This is the rear body of a self-sealing coolant plug. It joins the hose to the valve and carries a turning sleeve. Distances run forward from the tip of the hose cone.

- Hose: M22x1.5 nut, 74° flare, 12 mm bore; thread from 8 mm, at least 7 mm long. The nut is secured with 0.8 mm lockwire and tightened against a spanner.
- Valve housing: 15.94 mm spigot reaching back to 23.8 mm, M18x0.75 male thread from 29 to 34 mm, flange seating at 35.5 mm. A bought 16 x 1.5 mm O-ring seals the spigot.
- Spring: 11.6 mm outside, 9.2 mm inside, rear end at 7.5 mm.
- Valve skirt: end face 12.6 to 13.5 mm across, to be stopped at 23.5 mm.
- Sleeve bush: 20.4 mm bore, 3.8 mm long, just behind the flange. The sleeve's 25.6 mm rear face needs a stop at 31.5 mm.
- 20 bar, proof 60 bar; 480 N through the M18 thread.
- Water-glycol or deionised water, 15 l/min.
- Within 32 mm across; 5,000 a year.

Deionised water and 60 bar point to stainless 316, turned from bar in two chuckings. The seal bore and the M18 thread share one chucking, so the spigot enters its O-ring squarely.

The O-ring groove is 18.4 mm across. Round a 15.94 mm spigot that leaves 1.23 mm for a 1.5 mm cord, a squeeze of 18%. It lies behind the thread, which stays dry.

A 12 mm pocket holds the spring, and its mouth opens to 13 mm to lead the spring in. The rim left round it stops the valve skirt. The 9 mm passage behind gives 64 mm² for the flow.

The journal is 20.3 mm across and 4 mm long, leaving 0.2 mm of end play for the bush. Its wall round the thread is 1.15 mm, and 480 N over 69 mm² is only 7 MPa.

The milled hexagon is 26 mm across flats. Its corners are turned to 29 mm, and two opposite ones carry 1.5 mm lockwire holes.

The part in CadQuery (millimetres):

```python
"""Tail shell."""

import cadquery as cq
from math import cos, radians, tan

flare_d = 22
flare_angle = 37
flare_from, flare_to = 8, 16.5
flare_bore, tip_d, land_d = 12, 12.8, 20
neck_d, neck_fillet = 19.7, 0.8
hex_af, hex_d, hex_from, hex_to = 26, 29, 23, 31.5
hex_round, hex_chamfer = 1.2, 30
wire_hole_d, wire_hole_off, wire_hole_z = 1.5, 12.6, 27
edge, small_edge = 0.3, 0.2
rear_d = 25.6
shell_thread = 18
shell_relief = 1.5
shell_floor, shell_thread_from, shell_end = 23.5, 29, 35.5
journal_d = 20.4
journal_play = 0.1
gland_w = 2
seal_d, body_gland_d, body_gland_z = 16, 18.4, 24.5
lead_angle = 20
passage_d = 9
drill_point = 140
pocket_d = 12
spring_seat = 7.5
flare_bore_depth = 6
pocket_lead = 0.5  # leads the spring into the tail shell


def run(d0, d1, angle):
    """Length of a cone between two diameters, at this angle to the axis."""
    return abs(d1 - d0) / 2 / tan(radians(angle))


def taper(cone_l):
    """What a lead-in of this length takes off a diameter."""
    return 2 * cone_l * tan(radians(lead_angle))


relief_z = shell_thread_from - shell_relief
tail_flare = [
    (tip_d, 0), (land_d, run(tip_d, land_d, flare_angle)),
    (land_d, flare_from - run(land_d, flare_d, 45)), (flare_d, flare_from)]
tail_neck = [(flare_d, flare_to - run(neck_d, flare_d, 45)), (neck_d, flare_to), (neck_d, hex_from)]
tail_front = [
    (hex_d, hex_to - run(rear_d, hex_d, 90 - hex_chamfer)), (rear_d, hex_to), (journal_d - journal_play, hex_to),
    (journal_d - journal_play, shell_end - small_edge), (journal_d - journal_play - 2 * small_edge, shell_end)]
tail_thread = [
    (shell_thread, shell_end), (shell_thread, shell_thread_from),
    (body_gland_d, shell_thread_from), (body_gland_d, relief_z)]
tail_seal_bore = [
    (seal_d + taper(edge), relief_z), (seal_d, relief_z - edge),
    (seal_d, body_gland_z + gland_w), (body_gland_d, body_gland_z + gland_w),
    (body_gland_d, body_gland_z), (seal_d, body_gland_z), (seal_d, shell_floor),
    (pocket_d + 2 * pocket_lead, shell_floor), (pocket_d, shell_floor - pocket_lead)]


def half_section(*corners):
    """Draws the half section of a turned piece."""
    return cq.Workplane("XZ").polyline([(d / 2, z) for d, z in corners]).close()


def rim(d, z):
    """Picks the round edge of this diameter at this height."""
    return lambda e: (e.geomType() == "CIRCLE" and abs(e.radius() - d / 2) < 1e-3
                      and abs(e.Center().z - z) < 1e-3)


tail = (
    half_section(*tail_flare, *tail_neck, (hex_d, hex_from), *tail_front,
                 *tail_thread, *tail_seal_bore,
                 (pocket_d, spring_seat), (passage_d, spring_seat),
                 (passage_d, flare_bore_depth + run(passage_d, flare_bore, drill_point / 2)),
                 (flare_bore, flare_bore_depth), (flare_bore, 0))
    .revolve(360, (0, 0, 0), (0, 1, 0))
    .edges().filter(rim(neck_d, hex_from)).fillet(neck_fillet)
    .edges().filter(rim(hex_d, hex_from)).fillet(hex_round)
)
tail = tail.intersect(
    cq.Workplane("XY").polygon(6, hex_af / cos(radians(30))).extrude(shell_end))

# Lockwire holes across two opposite corners
wire_holes = (
    cq.Workplane("XZ")
    .pushPoints([(wire_hole_off, wire_hole_z), (-wire_hole_off, wire_hole_z)])
    .circle(wire_hole_d / 2)
    .extrude(hex_af / 2, both=True)
)

result = tail.cut(wire_holes)
```
